This short shaft carries the last axis's drive into a robot's wrist. It runs inside another turning shaft, bored 16. Distances are behind the point where the mitre gears' axes cross.

Front: a mitre gear, bore 15, from 13 to 29.5, with a key 5 × 5 × 14 centred at 22. A set screw M5 in its hub, at 24.5, holds it on the shaft. Behind it stand a 0.5 mm shim and a needle thrust bearing. Two needle bearings for a 15 mm shaft, without inner rings, lie at 34 to 50 and 164 to 180. A washer and a shim behind the rear one end at 181.6, where the shaft must be held endways. Rear: a sleeve with 16 inner spline teeth, module 0.8, from 199 to 223, bored 12; behind them it is bored 15.3 as far as 239.

The shaft goes in from the front, through both needle bearings. It carries 19 N m at peak, reversing, at 2,600 rpm; the gear pushes sideways with 1.3 kN. Greased. Make 300 a year.

The needles run straight on this shaft, so its surface there must be hard while the rest stays tough. I use 16MnCr5, case-hardened over the needles' length only and ground again afterwards.

It is bar of 16, ground to 15.3 before hardening and to 14.99 after it, with its ends turned, 215.5 long. The spline's tips measure 14.4, so they pass through the needle bearings at assembly. The teeth are hobbed 28 long, enough to cover the sleeve's 24, with a relief ahead of them for the hob. A plain nose, 10.4 across and 4 long, finds the sleeve's 12 mm bore first.

The relief, also 10.4 across, is the weakest place: 16 × 19,000 / (π × 10.4³) = 86 MPa in torsion. A circlip groove at 181.6 holds the shaft against the shim and washer, and the shim sets its end play. The key's seat is 3 deep and closed at both ends, so the key can't creep out.

The model, in CadQuery:

```python
"""J6 mitre shaft, along z: the mitre gears' axes cross at the origin, and what lies behind has negative z."""

import math
import cadquery as cq

EDGE = 0.5  # chamfer on turned corners
TIGHT = 0.01  # the step of a close fit
BACKLASH = 0.07  # off each tooth
STUB_NOSE, HOB_RELIEF = 4, 12
SHIM = 0.5
THRUST_WASHER, END_PLAY = (22, 1), 0.1

# the spline
module, count, spline_start, spline_end = 0.8, 16, -225, -197
tip = module * (count + 2) / 2
under = module * (count - 3) / 2

# the mitre gear's seat
bore, front = 15, 13  # front of the bore, from the apex
key_width, key_height, key_length, in_shaft = 5, 5, 14, 3  # DIN 6885 A
key_middle = -22  # from the apex

# DIN 471: groove, groove's width
clip_d, clip_width = 14.3, 1.1
J5_START = -176 - STUB_NOSE
REAR_SHIM = J5_START - END_PLAY - THRUST_WASHER[1] - SHIM

start, end = spline_start - STUB_NOSE, -front - 0.5
relief_end = spline_end + HOB_RELIEF
journal = (bore - TIGHT) / 2


def polar(radius, angle):
    return radius * math.cos(math.radians(angle)), radius * math.sin(math.radians(angle))


def flank(module, count, radius):
    """Half the angle, in degrees, that an involute tooth of 20 degrees spans at a radius."""
    pressure = math.radians(20)
    roll = math.acos(min(module * count / 2 * math.cos(pressure) / radius, 1))
    return math.degrees((math.pi / 2 - BACKLASH / module) / count + math.tan(pressure) - pressure - math.tan(roll) + roll)


def tooth_gap(module, count):
    """The gap between two teeth, about +x, as the points of one flank from root to beyond the tip."""
    pitch = module * count / 2
    radii = (pitch - 1.25 * module, pitch - module, pitch + 0.1 * module, pitch + 1.1 * module)
    points = [polar(radius, 180 / count - flank(module, count, radius)) for radius in radii]
    return [(points[0][0], max(points[1][1] - 0.2 * module, 0.1 * module)), *points[1:]]


# The blank, with the hob's relief and the circlip's groove
shaft = (
    cq.Workplane("XZ")
    .polyline([
        (0, start),
        (under - EDGE, start),
        (under, start + EDGE),
        (under, spline_start),
        (tip - EDGE, spline_start),
        (tip, spline_start + EDGE),
        (tip, spline_end),
        (under, spline_end),
        (under, relief_end),
        (tip, relief_end),
        (journal, relief_end + journal - tip),
        (journal, REAR_SHIM - clip_width),
        (clip_d / 2, REAR_SHIM - clip_width),
        (clip_d / 2, REAR_SHIM),
        (journal, REAR_SHIM),
        (journal, end - EDGE),
        (journal - EDGE, end),
        (0, end),
    ])
    .close()
    .revolve(360, (0, 0), (0, 1))
)

# Spur teeth; a tooth stands on +x, over the keyway
points = tooth_gap(module, count)
mirrored = [(x, -y) for x, y in points]
gap = (
    cq.Workplane("XY", origin=(0, 0, spline_start))
    .moveTo(*points[0])
    .lineTo(*points[1])
    .threePointArc(points[2], points[3])
    .lineTo(points[3][0] + points[0][1], 0)
    .lineTo(*mirrored[3])
    .threePointArc(mirrored[2], mirrored[1])
    .lineTo(*mirrored[0])
    .close()
    .extrude(spline_end - spline_start)
)
for k in range(count):
    shaft = shaft.cut(gap.rotate((0, 0, 0), (0, 0, 1), 360 * (k + 0.5) / count))

# The key's seat, on the +x side
keyseat = (
    cq.Workplane("YZ", origin=(bore / 2 - in_shaft, 0, key_middle))
    .slot2D(key_length, key_width, 90)
    .extrude(key_height)
)

result = shaft.cut(keyseat)
```
